- Closes the rear of a servo motor over its encoder and carries the encoder's socket.
- Datum: the cover's seat on the motor's end shield, z = 0, rearward positive, on the shaft axis, y up.
- End shield: a centring ring 83.4 mm across stands up to z = 2.5. Four M4 threads lie at radius 49 on the diagonals; the screws (7 mm heads) are turned from the rear. A flat gasket lies between.
- Inside: encoder and screw reach z = 30; its cable loops out to radius 34.
- Socket: on top, centre z = 21.5, seat at y = 56. Flange 38 square, four M3 screws on a 31 mm square, body 24 mm across reaching 12 mm below the seat. A gasket lies under it.
- Room: inside the motor's 130 mm square, up to z = 71.
- IP65 against coolant. 10,000 a year.

A tight can with one flat socket seat suits die casting in A380: only the pad is milled and tapped, and the screw holes are drilled.

The can is 92 mm across and 43 mm long with 4 mm walls. Its 84 mm mouth slips over the 83.4 mm ring, so the ring centres it without a machined fit. The 39 mm of inner depth clears the encoder by 9 mm.

The screws sit at radius 49, too close to the can for their heads. A 9 mm flute runs along the can to each, and about 2.5 mm of wall remains behind it. A rib stands beside each flute.

The socket pad is 44 mm wide, with a 25 mm hole for the socket's body. Its wall is 4.7 to 5.5 mm thick at the M3 threads, at least one and a half diameters. The cast walls lean 1.5 degrees or more, so the die opens along the shaft.

The part in FreeCAD (millimetres):

```python
"""Encoder cover."""

import math
import FreeCAD as App
import Part
from FreeCAD import Vector

FRAME = 130
FLANGE_T = 14
CAST_DRAFT = 1.5
HOUSING_L = 123
SHIELD_Z, SHIELD_T = FLANGE_T + HOUSING_L, 11
GASKET_T = 1
BODY_L = 192
COVER_Z = SHIELD_Z + SHIELD_T + GASKET_T
COVER_L, COVER_R, COVER_WALL, COVER_FLANGE_R, COVER_FLANGE_T = BODY_L - COVER_Z, 46, 4, 54.5, 4
COVER_SCREW_R, FLUTE_D = 49, 9  # a flute along the can leads to each screw
SHOULDER_X, SHOULDER_Y, SHOULDER_T, SHOULDER_L = 28, 43, 5, COVER_L - 2.5  # outer corner, root thickness and length of the rib beside each flute
PAD_W, PAD_Y, PAD_T, PAD_HOLE_D, PAD_FOOT, PAD_R = 44, 56, 5, 25, 37, 7
ENCODER_SOCKET_Z = 170.5
SOCKET_PITCH = 31
CLEAR = {3: 3.4, 4: 4.5}


def polar(radius, angle):
    return radius * math.cos(math.radians(angle)), radius * math.sin(math.radians(angle))


def ring_of(radius, first, count):
    return [polar(radius, first + 360 / count * k) for k in range(count)]


def square_of(pitch, x=0, y=0):
    return [(x + a * pitch / 2, y + b * pitch / 2) for a, b in ((-1, -1), (1, -1), (1, 1), (-1, 1))]


def outline(points):
    """A closed polygon in XY; a third number in a point rounds that corner."""
    path, count = [], len(points)
    for k, p in enumerate(points):
        corner, r = Vector(p[0], p[1], 0), p[2] if len(p) > 2 else 0
        if not r:
            path.append((corner,))
            continue
        back, ahead = ((Vector(points[n % count][0], points[n % count][1], 0) - corner).normalize() for n in (k - 1, k + 1))
        half = back.getAngle(ahead) / 2
        run, bulge = r / math.tan(half), r / math.sin(half) - r
        path.append((corner + back * run, corner + (back + ahead).normalize() * bulge, corner + ahead * run))
    edges = []
    for here, after in zip(path, path[1:] + path[:1]):
        if len(here) > 1:
            edges.append(Part.Arc(*here).toShape())
        edges.append(Part.LineSegment(here[-1], after[0]).toShape())
    return Part.Wire(edges)


def patch(u0, u1, v0, v1, r0, r1):
    """A rectangle with corner radius r0 on its v0 side and r1 on its v1 side."""
    return outline([(u0, v0, r0), (u1, v0, r0), (u1, v1, r1), (u0, v1, r1)])


def drafted(u0, u1, v0, v1, r0, r1, amount, draft):
    """A rounded rectangle drawn up from z = 0, narrowing by the draft angle."""
    inset = amount * math.tan(math.radians(draft))
    foot = patch(u0, u1, v0, v1, r0, r1)
    top = patch(u0 + inset, u1 - inset, v0 + inset, v1 - inset, r0 - inset, r1 - inset)
    top.translate(Vector(0, 0, amount))
    return Part.makeLoft([foot, top], True, True)


def turned(points):
    """A solid of revolution about z from (radius, z) corners."""
    profile = outline(points)
    profile.rotate(Vector(0, 0, 0), Vector(1, 0, 0), 90)
    return Part.Face(profile).revolve(Vector(0, 0, 0), Vector(0, 0, 1), 360)


COVER_HOLES = ring_of(COVER_SCREW_R, 45, 4)
PAD_HOLES = square_of(SOCKET_PITCH, 0, ENCODER_SOCKET_Z - COVER_Z)
PAD_RISE = 1.5  # stock and draft on the socket's pad


def cover_casting():
    lean, room, inner = math.tan(math.radians(CAST_DRAFT)), COVER_L - COVER_WALL, COVER_R - COVER_WALL
    can = turned([(0, 0), (COVER_FLANGE_R, 0), (COVER_FLANGE_R - 0.3, COVER_FLANGE_T, 1), (COVER_R - 0.1, COVER_FLANGE_T, 0.8),
                  (COVER_R - lean * COVER_L, COVER_L, 2), (0, COVER_L)])
    half, top = PAD_W / 2, PAD_Y + PAD_RISE
    pad = drafted(-half, half, PAD_FOOT, top, PAD_R, 2, COVER_L, CAST_DRAFT)
    casting = can.fuse(pad).removeSplitter()
    shoulder = drafted(-SHOULDER_X, SHOULDER_T - SHOULDER_X, SHOULDER_X, SHOULDER_Y, 1.5, 1.5, SHOULDER_L, CAST_DRAFT)
    count = len(COVER_HOLES)
    shoulders = [shoulder.rotated(Vector(0, 0, 0), Vector(0, 0, 1), 360 / count * k) for k in range(count)]
    casting = casting.multiFuse(shoulders).removeSplitter()
    for x, y in COVER_HOLES:
        casting = casting.cut(Part.makeCone(FLUTE_D / 2, FLUTE_D / 2 + lean * COVER_L, COVER_L, Vector(x, y, COVER_FLANGE_T)))
    casting = casting.cut(turned([(0, 0), (inner, 0), (inner - lean * room, room, 2), (0, room)]))
    casting = casting.cut(drafted(COVER_WALL - PAD_W / 2, PAD_W / 2 - COVER_WALL, 20, PAD_Y - PAD_T + 0.5, 1.5, 1.5, room, CAST_DRAFT))
    return casting.removeSplitter()


cover = cover_casting()
cover = cover.cut(Part.makeBox(2 * PAD_W, FRAME - PAD_Y, COVER_L + 2, Vector(-PAD_W, PAD_Y, -1)))
cover = cover.cut(Part.makeCylinder(PAD_HOLE_D / 2, 8, Vector(0, PAD_Y, ENCODER_SOCKET_Z - COVER_Z), Vector(0, -1, 0)))
for x, z in PAD_HOLES:
    cover = cover.cut(Part.makeCylinder(3 / 2, 8, Vector(x, PAD_Y, z), Vector(0, -1, 0)))  # M3
for x, y in COVER_HOLES:
    cover = cover.cut(Part.makeCylinder(CLEAR[4] / 2, COVER_FLANGE_T, Vector(x, y, 0)))

result = cover.removeSplitter()
Part.show(result)
```
